Keep an ankle bearing in its seat. The bearing is 47 mm across, with an outer ring that stands 0.1 mm proud of a round aluminium eye, 62 mm in diameter. The eye has four M3 threads on a 54.5 mm circle, at 45 degrees to the leg. On the inner ring a 30 mm washer, 2.5 mm thick, turns with the foot and must not be touched.

The foot's 1,000 N acts 116 mm to the inside of the bearing. Its tilting moment goes into the seat, so your part only has to stop the outer ring from creeping out, step after step. It is in plain view at the outside of the ankle, near the floor, and gets wiped with disinfectant. Quantity: 10 a year.

A flat ring is enough, because the bearing's seat takes the real load. Its outside matches the eye at 62 mm, so no edge stands out at the ankle.

The bore is 41 mm. That laps 3 mm over the bearing's outer ring all round and stays 5.5 mm clear of the turning washer.

The bearing stands 0.1 mm proud, and the four M3 screws pull the ring down over that step. Sheet of 1.52 mm is thin enough to bend so little and keeps a steady grip on the bearing.

Stainless 304 stands up to disinfectant without a coating, which would wear off under the screw heads. Outline, bore and the 3.4 mm holes are all laser cut in one pass. That leaves sharp edges, and the program draws them square. A hand with a cloth wipes over this ring, so deburr it on both faces and break its edges by about 0.3 mm before it is fitted.

The part in CadQuery (millimetres):

```python
"""Bearing retainer."""

import cadquery as cq

CLEAR = {3: 3.4, 4: 4.5, 5: 5.5, 6: 6.6, 8: 9, 10: 11}
EYE_D = 62
EYE_LIP = 41
RETAINER_T, RETAINER_PCD = 1.52, 54.5

retainer = (
    cq.Workplane("XY")
    .circle(EYE_D / 2)
    .circle(EYE_LIP / 2)
    .polarArray(RETAINER_PCD / 2, 45, 360, 4)
    .circle(CLEAR[3] / 2)
    .extrude(RETAINER_T)
)

result = retainer
```
